Please design the member that closes the top of a whiteboard and holds its two posts together. Heights are measured down from the board's top edge.

The board is a sandwich: a 12 mm core that stops 49 mm down, and a 0.5 mm steel skin on each side that runs up to 1.5 mm from the top. The skins are 12.3 mm apart and are glued to this part. Their raw upper edges must not be exposed to fingers or cleaner.

Each post has a groove 17.5 mm wide. The groove floors are 1,480 mm apart and 3 mm thick, with 7 mm holes at 17 and 42 mm down for M6 x 25 screws. The corners must stay square when someone pushes the board with 70 N. Annual need: 1,500.

The section is the same from end to end and the ends need threads, which points to an aluminium extrusion: 6063-T6, sawn to 1,480 mm so that it butts on both groove floors, then powder coated.

The body is 12 mm wide, like the core, which leaves 0.15 mm for glue under each skin. It is 48 mm high, so it stops 1 mm above the core and small errors in the core's sawn height do not matter. A flange 14 mm wide and 1.5 mm thick lies over the skins' edges. The sandwich is 13.3 mm thick, so the flange stands 0.35 mm proud on each side.

Two screw ports of 5 mm, the M6 tap size, line up with the post's holes and are tapped 25 mm deep; the screws enter 22 mm. With the screws 25 mm apart, the rail cannot pivot on one of them. Two hollows between 2 mm side walls save weight, and the ports open into one of them.

The model, in CadQuery:

```python
"""Top rail. Here z runs up from its lower edge, 48 mm below the board's top edge."""

import cadquery as cq

WIDTH = 1500
M6_CORE = 5
POST_W = 18
WALL = 2
GROOVE_D = 8
INNER = WIDTH - 2 * POST_W
SPAN = INNER + 2 * GROOVE_D
CORE_T = 12
TOP_H = 48
FLANGE_W, FLANGE_T = 14, 1.5
PORT_EDGE, PORT_PITCH, RAIL_TAP = 6, 25, 25
TOP_PORTS = (PORT_EDGE, PORT_EDGE + PORT_PITCH)


def rail_cell(width, ports):
    """The hollow of a rail, with a screw port above and below it."""
    middle = sum(ports) / 2
    cell = (
        cq.Workplane("XY", origin=(0, 0, middle))
        .box(SPAN, width - 2 * WALL, ports[1] - ports[0] - 7)
        .edges("|X")
        .fillet(1.5)
    )
    screw_ports = (
        cq.Workplane("YZ")
        .pushPoints([(0, z) for z in ports])
        .circle(M6_CORE / 2)
        .extrude(SPAN / 2, both=True)
    )
    # the ports are open over 60 degrees, toward the hollow
    openings = cq.Workplane("XY", origin=(0, 0, middle)).box(SPAN, M6_CORE / 2, ports[1] - ports[0])
    return cell.union(screw_ports).union(openings)


def top_bar():
    bar = cq.Workplane("XY").box(SPAN, CORE_T, TOP_H, centered=(True, True, False))
    flange = (  # covers the edges of the steel faces
        cq.Workplane("XY", origin=(0, 0, TOP_H - FLANGE_T))
        .box(SPAN, FLANGE_W, FLANGE_T, centered=(True, True, False))
    )
    bar = bar.union(flange).edges("|X and (<Z or >Z)").fillet(0.5)
    upper_cell = (
        cq.Workplane("XY", origin=(0, 0, TOP_PORTS[1] + M6_CORE))
        .box(
            SPAN,
            CORE_T - 2 * WALL,
            TOP_H - TOP_PORTS[1] - M6_CORE - WALL,
            centered=(True, True, False),
        )
        .edges("|X")
        .fillet(1.5)
    )
    return bar.cut(rail_cell(CORE_T, TOP_PORTS)).cut(upper_cell)


ports = TOP_PORTS
bar = top_bar()

for s in (-1, 1):  # M6
    taps = (
        cq.Workplane("YZ", origin=(s * SPAN / 2, 0, 0))
        .pushPoints([(0, z) for z in ports])
        .circle(3)
        .extrude(-s * RAIL_TAP)
    )
    bar = bar.cut(taps)

result = bar
```
